Under the hood of a radio-controlled mower we need a carrier for the electronics. It spans the hull between two side walls, 310 mm apart inside. Datum: the hull's centreline and the middle of the motor driver. Each wall has two holes for M6 screws, 27 mm ahead of the datum and 288 mm behind it. The driver (1.5 kg, 100 mm deep) is held by four M4 screws at ±112 mm across and ±35 mm along. The control box (150 mm deep) sits 210 mm behind it, with M4 screws at ±110 and ±42 mm. Motor plugs below reach up to the line of the wall screws; above that line the hood leaves 90 mm at the driver. Thick cables must come up from below between the two units. A single-cylinder engine shakes everything. One per machine, 200 a year.

A folded channel does it in one piece: a flat top with a 32 mm leg hanging down at each wall. The legs take the wall screws and stiffen the sheet against the engine's shaking. It measures 308 × 375 mm and is laser cut from 4 mm S235. That thickness gives the M4 screws nearly six threads, so both units are screwed straight into tapped holes, with no loose nuts underneath.

The top lies 20 mm above the wall screws, so its underside clears the motor plugs by 16 mm. Nuts are welded inside the legs, where no spanner would reach once the shelf is in.

Over the legs the shelf is 2 mm narrower than the gap between the walls: at the full 310 mm, with paint on both, it would jam on the way in. Slotted shims, dropped over the screws from above, fill what the paint leaves of the 1 mm at each wall, so the screws don't pull the walls inward.

Between driver and box 85 mm is free. Two 60 mm holes sit there, 90 mm behind the datum and 78 mm to either side; rubber grommets line them, so the cables don't chafe on the cut edge.

The model, in build123d:

```python
"""Shelf. Its top face is z = 0 and y runs to the rear; the middle of the motor driver, the brief's datum, lies at y = 162.

SHELF_TOP and the second figures in SHELF_SCREWS are heights above the ground.
"""

import math
from build123d import *

HULL_HALF = 160
WALL_T = 5
SHELF_Y, SHELF_TOP, SHELF_T, SHELF_SCREWS = (105, 480), 405, 4, [(135, 385), (450, 385)]
GROMMETS, GROMMET_HOLE = [(-78, 252), (78, 252)], 60
SHELF_PLAY = 1  # at each wall, so that the painted shelf goes in; shimmed at the screws
BOX_Y = 372
BOX_SCREW = (110, 42)
DRIVER_Y = 162
DRIVER_SCREW = (112, 35)
CLEAR = {3: 3.4, 4: 4.5, 5: 5.5, 6: 6.6, 8: 9, 10: 11, 12: 13.5}


def sin(degrees):
    return math.sin(math.radians(degrees))


def cos(degrees):
    return math.cos(math.radians(degrees))


def polar(radius, angle, centre=(0, 0)):
    return centre[0] + radius * cos(angle), centre[1] + radius * sin(angle)


def corners(x, y, centre=(0, 0)):
    return [(centre[0] + i * x, centre[1] + j * y) for i in (-1, 1) for j in (-1, 1)]


HULL_IN = HULL_HALF - WALL_T


def course(start, heading, steps, left=0):
    """Tangent edges, offset to the left: a step is a length, or a turn (degrees to the left, radius)."""
    here, edges = polar(left, heading + 90, start), []
    for step in steps:
        if isinstance(step, tuple):
            side = math.copysign(90, step[0])
            radius = step[1] - left * side / 90
            centre = polar(radius, heading + side, here)
            middle, there = (polar(radius, heading - side + step[0] * part, centre) for part in (0.5, 1))
            edges.append(Edge.make_three_point_arc(here, middle, there))
            heading += step[0]
        else:
            there = polar(step, heading, here)
            edges.append(Edge.make_line(here, there))
        here = there
    return edges


def strip(start, heading, steps, thickness):
    """The section of a bent sheet, which lies to the left of its course."""
    a, b = course(start, heading, steps), course(start, heading, steps, thickness)
    face = Face(Wire([*a, Edge.make_line(a[-1] @ 1, b[-1] @ 1), *reversed(b), Edge.make_line(b[0] @ 0, a[0] @ 0)]))
    return face if face.normal_at().Z > 0 else -face


def channel(half, leg, thickness, radius):
    """The section of a folded U: its back lies on y = 0 and its legs hang down."""
    outer = radius + thickness
    return strip((half, -leg), 90, [leg - outer, (90, outer), 2 * (half - outer), (90, outer), leg - outer], thickness)


def barrel(d, a, b, mode=Mode.ADD):
    """A cylinder between two points, or between two levels of the z axis."""
    a, b = (Vector(0, 0, p) if isinstance(p, (int, float)) else Vector(p) for p in (a, b))
    add(Solid.make_cylinder(d / 2, (b - a).length, Plane(a, z_dir=b - a)), mode=mode)


with BuildPart() as shelf:
    extrude(Plane.XZ.offset(-SHELF_Y[1]) * channel(HULL_IN - SHELF_PLAY, 32, SHELF_T, SHELF_T), SHELF_Y[1] - SHELF_Y[0])
    with BuildSketch():
        with Locations(*GROMMETS):
            Circle(GROMMET_HOLE / 2)
        with Locations(*corners(*BOX_SCREW, (0, BOX_Y)), *corners(*DRIVER_SCREW, (0, DRIVER_Y))):
            Circle(4 / 2)
    extrude(amount=-SHELF_T, mode=Mode.SUBTRACT)
    for y, z in SHELF_SCREWS:
        barrel(CLEAR[6], (-HULL_IN, y, z - SHELF_TOP), (HULL_IN, y, z - SHELF_TOP), Mode.SUBTRACT)

result = shelf.part
```
